A robot's wrist motor drives a long shaft through one pair of spur gears. The driven wheel is to be designed. Axial positions start at the gear room's rear wall.

- Mating pinion: module 2, 40 teeth, 20 degree pressure angle, face from 2 to 18 mm, centres 96 mm apart.
- Solid spindle: ground seat of 17.04 mm from 3 to 17 mm, then a 19.5 mm shoulder. Its key is 5 mm wide, 12 mm long, and stands 2 mm above the seat.
- The next wheel starts at 19 mm and turns independently.
- Peak torque 21 N m, reversing, at up to 2,520 rpm, in grease.
- Its flanks stay as hardened; the pair needs 0.2 mm of backlash.
- 1,000 a year.

With 96 mm centres, the wheel has 2 × 96 / 2 − 40 = 56 teeth and is 116 mm across.

There are only 19 mm between the wall and the next wheel. I make a plain disc 14 mm thick, without a hub, from 3 to 17 mm. It clears the wall by 3 mm and its neighbour by 2, and the pinion overlaps it by 1 mm on each side.

The load is light: 21 / 0.056 = 375 N at the teeth. What matters is a seat that does not work loose as the torque reverses. The bore is ground to 17.00 mm, so the spindle is 0.04 mm tight; by calculation this grip alone holds over 100 N m. The key is a safeguard, and its way has 0.3 mm of room above it.

The wheel is turned, broached, hobbed and case-hardened in 16MnCr5. Each tooth is thinned by 0.1 mm, half of the pair's backlash.

The model, in FreeCAD:

```python
"""Twist wheel; z starts at the robot's elbow axis, and the gear room's rear wall is at z = 188."""

import math
import FreeCAD as App
import Part
from FreeCAD import Vector

thinned = 0.05  # each tooth is thinned by this share of its module
lead = 0.5
width, height = 5, 2  # width, height over the shaft: DIN 6885
KEY_PLAY = 0.3
module, teeth, start, end = 2, 56, 191, 205
bore = 17


def half_tooth(module, count, radius, thinner):
    """Half the angle that a 20 degree involute tooth takes up at that radius."""
    base, involute = module * count / 2 * math.cos(math.radians(20)), lambda a: math.tan(a) - a
    return (math.pi / 2 - thinner) / count + involute(math.radians(20)) - involute(math.acos(min(base / radius, 1)))


def tooth_outline():
    """The outline of a spur gear's teeth, with a tooth on +x."""
    pitch = module * teeth / 2
    root, tip = pitch - 1.25 * module, pitch + module

    def on(k, flank, r):
        a = 2 * math.pi * k / teeth + flank * half_tooth(module, teeth, r, thinned)
        return Vector(r * math.cos(a), r * math.sin(a), start)

    radii = (root, 0.55 * root + 0.45 * tip, tip)
    edges = []
    for k in range(teeth):
        rising = [on(k, -1, r) for r in radii]
        falling = [on(k, 1, r) for r in reversed(radii)]
        edges.append(Part.Arc(*rising).toShape())
        edges.append(Part.LineSegment(rising[-1], falling[0]).toShape())
        edges.append(Part.Arc(*falling).toShape())
        edges.append(Part.LineSegment(falling[-1], on((k + 1) % teeth, -1, root)).toShape())
    return Part.Wire(edges)


wheel = Part.Face(tooth_outline()).extrude(Vector(0, 0, end - start))

# The bore, with a lead-in at each end
r = bore / 2
contour = Part.makePolygon([
    Vector(0, 0, start),
    Vector(r + lead, 0, start),
    Vector(r, 0, start + lead),
    Vector(r, 0, end - lead),
    Vector(r + lead, 0, end),
    Vector(0, 0, end),
    Vector(0, 0, start),
])
wheel = wheel.cut(Part.Face(contour).revolve(Vector(0, 0, 0), Vector(0, 0, 1), 360))

# The keyway
keyway = Part.makeBox(r + height + KEY_PLAY - bore / 4, width, end - start, Vector(bore / 4, -width / 2, start))
result = wheel.cut(keyway)
Part.show(result)
```
